The upright of a desk lamp carries the arm and head, about 0.6 kg, and its top face must stand 300 mm above the base plate. Its foot sits in a socket of 10.2 mm bore whose floor is 5 mm above that plate, where an M6 screw enters it by 11.3 mm from below; at the top, a neck with a 10 mm shoulder and an M6 stud 10 mm long screws in. Bending reaches 2 N·m at either end before the lamp tips, no cord runs inside, and the yearly number is 3,000.

A length of 295 mm puts the top face at 300 mm. The stem is S355 tube, 10 mm outside to suit the socket and the neck's shoulder, with a 5 mm bore. That bore is the tapping size for M6, so both threads are cut straight into it without drilling.

Each thread ends 14 mm deep, beyond the 11.3 mm screw and the 10 mm stud. A 6.6 mm counterbore, 1.5 mm deep, clears the run-out of the mating thread so that the faces close. It is also the weakest section: its modulus is about 80 mm³, so 2 N·m gives 25 MPa, which is slight for this steel.

The tube is sawn, then faced and threaded on the lathe, and powder coated with the threads masked.

CAD program (FreeCAD, mm):

```python
"""Stem, from its foot up: z = 0 is the socket's floor, 5 mm above the base plate."""

import FreeCAD as App
import Part
from FreeCAD import Vector

STEM_D = 10
STEM_BORE = 5
RUN_OUT = 1.5  # of a thread, and the counterbore that covers it
COLLAR_FLOOR = 5
STEM_H = 300  # above the base
STEM_THREAD_D, STEM_TAP, STEM_CLEAR = 6, 14, 6.6  # M6 in both ends
STEM_L = STEM_H - COLLAR_FLOOR

stem = Part.makeCylinder(STEM_D / 2, STEM_L)
stem = stem.cut(Part.makeCylinder(STEM_BORE / 2, STEM_L))

for end, inward in (
    (Vector(0, 0, 0), Vector(0, 0, 1)),
    (Vector(0, 0, STEM_L), Vector(0, 0, -1)),
):
    stem = stem.cut(Part.makeCylinder(STEM_THREAD_D / 2, STEM_TAP, end, inward))
    stem = stem.cut(Part.makeCylinder(STEM_CLEAR / 2, RUN_OUT, end, inward))

result = stem
Part.show(result)
```
